Two 24 kg batteries, each up to 176 mm along the travel and 264 mm across it, must slide between a cart's side and a trolley as one drawer that a person can pull. Measured from the middle of the battery pair at the height of the slides, the slides' faces run from 86 to 137.5 mm on either side of the centre line, with upright ribs beyond and the cart's floor 8 mm below the faces; inward, two 10 mm screw heads at 185 mm, 100 to either side, are the end stops, and nothing may pass 210; outward, two M6 threads at 356 mm, 100 to either side, lock the drawer, and a door closes at 405. M6 hold-down rods stand on the centre line 183 mm inward and outward, and a power plug with two M4 screws 64 mm apart sits 260 mm outward; it works dry and indoors, 60 a year.

The batteries are wide enough to stand over both slides, so the sheet between is hardly bent, and 2 mm DC01 is enough. Laser and brake make it without tools, which suits 60 a year.

Two 25 mm lips, 268 apart inside, hold the largest case with 4 mm to spare. Outside they measure 272, which leaves 1.5 mm to each rib.

The inner end has no lips and tapers, so it finds its way between the ribs, but only to within 7.5 mm of the middle. The lips behind it begin square, so the drawer must be lined up by hand to 1.5 mm before they enter. Its edge stands 0.5 mm short of the stop heads. A tongue, 40 mm wide at its tip, runs on between them to 197 mm and carries the inner hold-down rod.

Outward, the floor turns up into a front 240 wide and 70 high, with a 110 x 30 mm slot for a hand. It stands at 376 mm, clear of the door. Clinch nuts, up to 4 mm high on the underside, take the plug and the rods, whose ends reach 5 mm down and so clear the cart's floor by 3 mm, and 9 mm holes let the locking screws find their threads. Nothing stops the drawer on its way out, and with 48 kg of batteries it would tip off the slides, so the trolley must stand against the cart with its brakes on before those screws come out, or the drawer would drag it away.

The part in build123d (millimetres):

```python
"""Battery tray. The origin lies 220 below the middle of the battery pair at the height of the slides; x points inward, z up."""

from build123d import *

TUBE = 40
FRAME_X = 356
LOW_Z = 190
MID_Y = 100
FRAME_OVER = LOW_Z + TUBE / 2
CROSS_HOLE_X = 185
COVER_T = 2
FLOOR_TOP = FRAME_OVER + COVER_T
TRAY_Y = 136
TRAY_LIP = 25
TRAY_FRONT = 376
TRAY_NOSE = (150, 115)
TIE_ROD_X = 183
HANDLE = (240, 70)
HAND_SLOT = (110, 30)
PLUG_X = -260
PLUG_HOLES = 64
RUNNER_T = 8
TRAY_Z = FLOOR_TOP + RUNNER_T
CLEAR = {3: 3.4, 4: 4.5, 5: 5.5, 6: 6.6, 8: 9, 10: 11}
CAP_HEAD = {3: (5.5, 2.5), 4: (7, 3), 5: (8.5, 4), 6: (10, 5), 8: (13, 6), 10: (16, 8)}
CLINCH = {4: (5.4, 7.9, 2), 6: (8.7, 11, 4)}  # hole, body and its height
CLINCH_HOLE = CLINCH[6][0]
UP = (0, 0, 1)
RIGHT = (1, 0, 0)
ON_BASE = (Align.CENTER, Align.CENTER, Align.MIN)
SIDES = (-1, 1)


def facing(points, way):
    """A place at each point with its z axis along way; on an upright face its y axis points up."""
    return [Location(Plane(p, x_dir=RIGHT if abs(way[2]) > 0.5 else (-way[1], way[0], 0), z_dir=way)) for p in points]


def boss(points, way, d, length, mode=Mode.ADD):
    with Locations(*facing(points, way)):
        Cylinder(d / 2, length, align=ON_BASE, mode=mode)


def drill(points, way, d, depth):
    boss(points, way, d, depth, Mode.SUBTRACT)


def slot(points, way, size, depth, turn=0):
    for place in facing(points, way):
        extrude(place * Rot(0, 0, turn) * slot_outline(*size), amount=depth, mode=Mode.SUBTRACT)


def slot_outline(length, width):
    with BuildSketch() as outline:
        SlotOverall(length, width)
    return outline.face()


def polygon(points):
    with BuildSketch() as outline:
        with BuildLine():
            Polyline(*points, close=True)
        make_face()
    return outline.sketch


def bent(points, t, r):
    """The section of a bent sheet: one face runs through points, and the metal lies to their left. r is the inside radius, or one for each bend."""
    face, radii = [Vector(p) for p in points], r if isinstance(r, list) else [r] * len(points)
    ways = [(b - a).normalized() for a, b in zip(face, face[1:])]
    left = [Vector(-w.Y, w.X) for w in ways]
    mitres = [left[0], *((a + b) / (1 + a.dot(b)) for a, b in zip(left, left[1:])), left[-1]]
    back = [p + m * t for p, m in zip(face, mitres)]
    with BuildSketch() as section:
        add(polygon(face + back[::-1]))
        for k in range(1, len(face) - 1):
            inner, outer = (back[k], face[k]) if ways[k - 1].cross(ways[k]).Z > 0 else (face[k], back[k])
            fillet(section.vertices().sort_by_distance(inner)[0], radii[k - 1])
            fillet(section.vertices().sort_by_distance(outer)[0], radii[k - 1] + t)
    return section.sketch


HALF = TUBE / 2
RUNNER_SCREWS, TRAY_STOPS, TRAY_SCREWS = ([(x, s * MID_Y) for s in SIDES] for x in (-CROSS_HOLE_X, CROSS_HOLE_X, -FRAME_X))
PLUG_SCREWS = [(PLUG_X + s * PLUG_HOLES / 2, 0) for s in SIDES]

lips, flat, (nose, narrow), stop = 16 - TRAY_FRONT, TRAY_Y - 3 * COVER_T, TRAY_NOSE, CROSS_HOLE_X - CAP_HEAD[6][0] / 2 - 0.5
half = [(nose, flat), (stop, narrow), (stop, TUBE), (TIE_ROD_X + 14, HALF)]
with BuildPart() as tray:
    with BuildSketch(Plane.YZ.offset(lips)):
        add(bent([(-TRAY_Y, TRAY_Z + TRAY_LIP), (-TRAY_Y, TRAY_Z), (TRAY_Y, TRAY_Z), (TRAY_Y, TRAY_Z + TRAY_LIP)], COVER_T, COVER_T))
    extrude(amount=nose - lips, dir=RIGHT)
    with BuildSketch(Plane.XY.offset(TRAY_Z)):
        add(polygon(half + [(x, -y) for x, y in half[::-1]]))
    extrude(amount=COVER_T, dir=UP)
    with BuildSketch(Plane.XZ):
        add(bent([(-TRAY_FRONT, TRAY_Z + HANDLE[1]), (-TRAY_FRONT, TRAY_Z), (lips, TRAY_Z)], COVER_T, COVER_T))
    extrude(amount=HANDLE[0] / 2, both=True)
    fillet(tray.edges().filter_by(Axis.X).group_by(Axis.Z)[-1], 10)
    slot([(-TRAY_FRONT, 0, TRAY_Z + HANDLE[1] - HAND_SLOT[1])], RIGHT, HAND_SLOT, COVER_T)
    drill([(x, y, TRAY_Z) for x, y in TRAY_SCREWS], UP, CLEAR[8], COVER_T)
    drill([(s * TIE_ROD_X, 0, TRAY_Z) for s in SIDES], UP, CLINCH_HOLE, COVER_T)
    drill([(x, y, TRAY_Z) for x, y in PLUG_SCREWS], UP, CLINCH[4][0], COVER_T)

result = tray.part
```
